- Front half of a robot's bell-shaped skirt, from a sensor slot up to the waist. It covers the structure and carries no trays.
- Datum: floor, and the upright seam plane to the rear half.
- The rear half's outside at the seam, half width at height: 250 at 200, 209 at 400, 164 at 600, 125 at 780, 99 at 905 mm.
- Bottom: sits on a slot roof whose top is at 228 mm, about 245 mm half width and 239 mm deep from the seam.
- Top: ends at 905 mm round a bulkhead of 95 mm half width and 67 mm depth.
- Backing ribs reach 7.5 mm past the seam.
- Tray edges stand 127 mm ahead of the seam at 700 mm height, and 81 mm at 888 mm; keep 5 mm clear.
- Wiped daily, brushed by guests, visible from all sides.
- 150 a year.

At 150 a year a formed sheet on a simple tool suits this large, smooth cover. I use ABS with a nominal wall of 4 mm, trimmed on the router and painted red.

The bulkhead and ribs are bonded to the inside, so the sheet is drawn over a raised tool, which makes that face true. The wall's scatter goes outward, where the seam can be filled and sanded. Draft of 1.5 degrees at the seams lets the shell draw off.

The depth from the seam falls from 201 mm at 400 mm height to 144 at 600, 94 at 780 and 71 at the waist. That leaves about 11 mm to the lower tray's edge and 9 mm to the upper one's. The lower edge is trimmed at 228.1 mm, a 0.1 mm bond line above the slot roof. The shell has no holes, so the front stays easy to wipe.

The part in CadQuery (millimetres):

```python
"""Skirt front. z = 0 is the floor; the seam plane lies at y = 5, and the front looks toward -y."""

import math
import cadquery as cq

SKIRT_WALL = 4
BOND = 0.1
SEAM_BOND = 0.19
DRAFT = 1.5  # at the seams
SEAM_Y = 5  # between front and back halves
SLOT_Z = (178, 222)  # floor and roof of the scanner slot
WAIST_Z = 905
SKIRT_ROWS = [
    (10, 279, 257, 249, 3.4, 3.0),
    (60, 274, 255, 240, 3.4, 3.0),
    (200, 250, 243, 214, 3.2, 2.9),
    (400, 209, 201, 177, 3.0, 2.8),
    (600, 164, 144, 139, 2.8, 2.7),
    (780, 125, 94, 101, 2.8, 2.7),
    (865, 106, 75, 83, 2.8, 2.8),
    (905, 99, 71, 78, 2.8, 2.8),
    (945, 99, 71, 78, 2.8, 2.8),
]


def blend(rows, keys):
    """A function from 0..1 to a row, on curves through the rows that never overshoot them; keys are the columns that measure the way."""
    steps = [math.dist([a[k] for k in keys], [b[k] for k in keys]) for a, b in zip(rows, rows[1:])]
    run = [0]
    for step in steps:
        run.append(run[-1] + step)
    rates = [[(v - u) / h for u, v in zip(a, b)] for a, b, h in zip(rows, rows[1:], steps)]
    inner = [[3 * (g + h) / ((g + 2 * h) / p + (2 * g + h) / q) if p * q > 0 else 0 for p, q in zip(a, b)] for a, b, g, h in zip(rates, rates[1:], steps, steps[1:])]
    slopes = [rates[0], *inner, rates[-1]]

    def row(s):
        way = s * run[-1]
        k = min(max(sum(r <= way for r in run) - 1, 0), len(steps) - 1)
        h = steps[k]
        t = (way - run[k]) / h
        return [(1 + 2 * t) * (1 - t) ** 2 * a + t * (1 - t) ** 2 * h * p + t * t * (3 - 2 * t) * b + t * t * (t - 1) * h * q for a, b, p, q in zip(rows[k], rows[k + 1], slopes[k], slopes[k + 1])]

    return row


def arch(turn, fullness):
    """Across (-1..1) and up (0..1) on a half section."""
    c, s = math.cos(turn * math.pi), math.sin(turn * math.pi)
    r = (abs(c) ** fullness + abs(s) ** fullness) ** (-1 / fullness)
    return r * c, r * s


class Skin:
    """Half of a sculpted body on one side of its seam. point(s, t) runs along the body with s and from seam to seam with t; pull points away from the seam."""

    def __init__(self, point, pull, sections, spots=20):
        self.point, self.pull, self.spots = point, cq.Vector(*pull), spots
        self.stations = [k / sections for k in (0, 0.4, *range(1, sections), sections - 0.4, sections)]  # closer at the ends
        self.middle = (point(0.5, 0) + point(0.5, 1)) * 0.5

    def normal(self, s, t, e=0.004):
        return (self.point(s + e, t) - self.point(s - e, t)).cross(self.point(s, t + e) - self.point(s, t - e)).normalized()

    def at(self, s, t, inset=0):
        """A point of the skin, drawn in by the draft and inset from the outside."""
        point, out = self.point(s, t), self.normal(s, t)
        draw = (point - self.middle).dot(self.pull) * math.tan(math.radians(DRAFT))
        return point - out * inset - (out - self.pull * out.dot(self.pull)) * draw

    def section(self, s, inset, past=0):
        """The closed wire at s, about the body's middle: the arc from seam to seam and the lines that shut it."""
        points = [self.at(s, j / self.spots, inset) - self.middle for j in range(self.spots + 1)]
        a, b = points[0], points[-1]
        ways = [self.pull - self.normal(s, t) * math.tan(math.radians(DRAFT)) for t in (0, 1)]
        if s in (0, 1):  # the two ends are flat
            square = (b - a).cross(self.pull).normalized()
            points = [p - square * (p - a).dot(square) for p in points]
            ways = [w - square * w.dot(square) for w in ways]
        arc = cq.Edge.makeSpline(
            points,
            tangents=[ways[0] * (points[1] - a).Length, ways[1] * -(points[-2] - b).Length],
            parameters=list(range(self.spots + 1)),
            scale=False,
        )
        corners = [b, b - ways[1] * past, a - ways[0] * past, a] if past else [b, a]
        return cq.Wire.assembleEdges([arc, *(cq.Edge.makeLine(p, q) for p, q in zip(corners, corners[1:]))])

    def solid(self, inset=0, past=0):
        """The loft, inset from the outside and running straight on past the seam."""
        return cq.Solid.makeLoft([self.section(s, inset, past) for s in self.stations]).moved(cq.Location(self.middle))


def upright_front(rows, sections):
    """The front half of a body that is given by level rows."""
    row = blend(rows, (0, 1))

    def point(s, t):
        z, half, front, _, fullness, _ = row(s)
        across, up = arch(t, fullness)
        return cq.Vector(half * across, SEAM_Y - (SEAM_BOND / 2 + front * up), z)

    return Skin(point, (0, -1, 0), sections)


ROOF_T = 6
ROOF_TOP = SLOT_Z[1] + ROOF_T
skin = upright_front(SKIRT_ROWS, 44)
wall = SKIRT_WALL
z0 = ROOF_TOP + BOND
z1 = WAIST_Z

# All that lies between two heights
between = cq.Workplane("XY", origin=(0, 0, z0)).box(1000, 1000, z1 - z0, centered=(True, True, False))

result = (
    cq.Workplane(obj=skin.solid())
    .cut(cq.Workplane(obj=skin.solid(wall, 1)))
    .intersect(between)
)
```
